The rear of a robot's head must come off for work on the camera's cable, without disturbing the face shell.

Measured from the centre of the rear face of an upright bracket plate, at camera height:

- The plate has two M4 threads, 18 mm to either side and 24 mm up, and can be reached only from behind.
- The head's outer surface is supplied as a master. Its rear lies up to 89 mm behind the plate.
- The face shell's edge runs from 52 above to 53 below at the rear, and closes to a point over each ear, level with the plate's front. The seam should be even and about 1 mm wide.
- Cable and neck drive lie between the plate and the shell near the middle.
- As the head nods, the neck needs a way through: 42 to either side, from 48 below downward, and open to the rear.
- Light knocks only, indoors, painted to match the face.

50 are needed a year.

The only threads lie deep inside the head, about 85 mm in front of the skin. I bridge that with two hollow posts built onto the shell, which stand on the bracket plate. They set the shell's depth and guide a long driver.

Each post is 12 mm outside and 8 mm inside, so an M4 head of 7 mm drops down it to a 3 mm floor. From outside only two small holes show.

Long thin tubes inside a curved shell are awkward to mould, but cost nothing extra in powder. So at this volume I sinter it in PA12, then sand and paint it.

The skin is 2.5 mm thick. At the rear and at the tips over the ears its edge stays 0.5 mm back from the parting curve, and with the same on the face shell the seam is 1 mm. On the slopes between, the curve's points at (-8, 1655) and (-6, 1596) move in both y and z: at 0.5 mm each way they would stand 0.7 mm back, and the seam would open to 1.4 mm. So here they move only 0.35 mm each way, which is 0.5 mm square to the curve. I ask the face shell's designer to move the same two points by 0.35 mm as well; at 0.5 mm there, the seam would still open to 1.2 mm. Pulled straight back, the shell comes off alone.

CAD program (FreeCAD, mm):

```python
"""Head back. The head faces -y and z is up; the centre of the plate's rear face, at camera height, is (0, -20, 1624)."""

import math
import FreeCAD as App
import Part
from FreeCAD import Vector

WALL = 2.5
HEAD_ROWS = [(1538, 18, 18, 16, 16, 2), (1541, 42, 42, 38, 38, 2.4), (1552, 59, 59, 57, 48, 3), (1568, 68, 68, 66, 58, 3.3), (1592, 74, 74, 69, 66, 3.6), (1620, 75, 75, 67, 69, 3.6),
             (1650, 73, 73, 65, 65, 3.5), (1673, 68, 68, 60, 58, 3.2), (1687, 57, 57, 50, 48, 2.9), (1696, 38, 38, 31, 35, 2.5), (1700, 12, 12, 10, 11, 2)]


def polar(radius, degrees):
    return radius * math.cos(math.radians(degrees)), radius * math.sin(math.radians(degrees))


def rod(d, start, end):
    way = Vector(*end) - Vector(*start)
    return Part.makeCylinder(d / 2, way.Length, Vector(*start), way)


def unified(shape):
    """The shape with its split faces and edges joined."""
    joiner = Part.ShapeUpgrade.UnifySameDomain(shape, True, True, True)
    joiner.allowInternalEdges(False)
    joiner.build()
    return joiner.shape()


METRIC = {4: (0.7, 4.5, 7)}


def blend(knots, rows, s):
    """The row at s, on curves through the given rows that never overshoot them."""
    rates = [[(v - u) / (q - p) for u, v in zip(a, b)] for a, b, p, q in zip(rows, rows[1:], knots, knots[1:])]
    slopes = [rates[0], *([2 * p * q / (p + q) if p * q > 0 else 0 for p, q in zip(a, b)] for a, b in zip(rates, rates[1:])), rates[-1]]
    k = min(max(sum(s > p for p in knots) - 1, 0), len(rows) - 2)
    h = knots[k + 1] - knots[k]
    t = (s - knots[k]) / h
    return [(1 + 2 * t) * (1 - t) ** 2 * a + t * (1 - t) ** 2 * h * p + t * t * (3 - 2 * t) * b + t * t * (t - 1) * h * q
            for a, b, p, q in zip(rows[k], rows[k + 1], slopes[k], slopes[k + 1])]


def ring(z, left, right, front, back, n, count=32):
    """Points round one row; the first lies toward the back, on the +x side."""
    points = []
    for k in range(count):
        c, s = polar(1, 360 * (k + 5.5) / count)
        r = (abs(c) ** n + abs(s) ** n) ** (-1 / n)
        points.append(Vector(r * c * (right if c > 0 else left), r * s * (back if s > 0 else front), z))
    return points


def sculpt(rows, wall=0.0, count=22):
    """A smooth solid lofted through rows; with wall, the room inside it."""
    knots = [0]
    for a, b in zip(rows, rows[1:]):
        knots.append(knots[-1] + math.hypot(b[0] - a[0], sum(abs(v - u) for u, v in zip(a[1:5], b[1:5])) / 4))
    net = [ring(*blend(knots, rows, knots[-1] * k / (count - 1))) for k in range(count)]
    sections = []
    for i, row in enumerate(net):
        below, above = net[max(i - 1, 0)], net[min(i + 1, count - 1)]
        row = [p - (row[(j + 1) % len(row)] - row[j - 1]).cross(above[j] - below[j]).normalize() * wall for j, p in enumerate(row)]
        if i in (0, count - 1):
            row = [Vector(p.x, p.y, sum(q.z for q in row) / len(row)) for p in row]
        curve = Part.BSplineCurve()
        curve.interpolate(Points=row, PeriodicFlag=True, Parameters=[float(j) for j in range(len(row) + 1)])
        sections.append(Part.Wire([curve.toShape()]))
    return Part.makeLoft(sections, True, False, False, 8)


def head_body(wall=0.0):
    return sculpt(HEAD_ROWS, wall, 26)


HEAD_Y, HEAD_PLATE = -28, 8  # the camera's back, and the plate behind it
NAPE_SCREWS = [(18, 1648), (-18, 1648)]


def posts(body, points, y, way, d):
    """Bosses from the face at y out to the skin."""
    return [rod(d, (x, y, z), (x, way * 200, z)).common(body) for x, z in points]


def wells(points, y, m):
    """Screw wells from behind, down to a floor on the face at y."""
    return [rod(d, (x, start, z), (x, 200, z)) for x, z in points for d, start in ((METRIC[m][1], y), (METRIC[m][2] + 1, y + WELL_FLOOR))]


WELL_FLOOR = 3


def nape_outline(x, grow):
    """The back shell of the head seen from the side: a tongue that reaches forward over each ear."""
    slant = 0.7 * grow  # in both y and z where the curve slopes, so that the seam stays even
    points = [Vector(x, y, z) for y, z in ((90, 1684 + grow), (38, 1671 + grow), (-8 - slant, 1655 + slant), (-27 - grow, 1627),
                                           (-6 - slant, 1596 - slant), (44, 1576 - grow), (90, 1562 - grow))]
    edge = Part.BSplineCurve()
    edge.interpolate(Points=points)
    return Part.Face(Part.Wire([edge.toShape(), Part.LineSegment(points[-1], points[0]).toShape()]))


def head_skin():
    skin = unified(head_body().cut(head_body(WALL)))
    return unified(skin.cut(Part.makeBox(84, 146, 1576 - 1500, Vector(-42, -46, 1500))))  # the neck's way as the head nods


def make_head_back():
    shell = unified(head_skin().common(nape_outline(-100, -0.5).extrude(Vector(200, 0, 0))))
    shell = unified(shell.fuse(posts(head_body(1.2), NAPE_SCREWS, HEAD_Y + HEAD_PLATE, 1, 12)))
    return unified(shell.cut(wells(NAPE_SCREWS, HEAD_Y + HEAD_PLATE, 4)))


result = make_head_back()
Part.show(result)
```
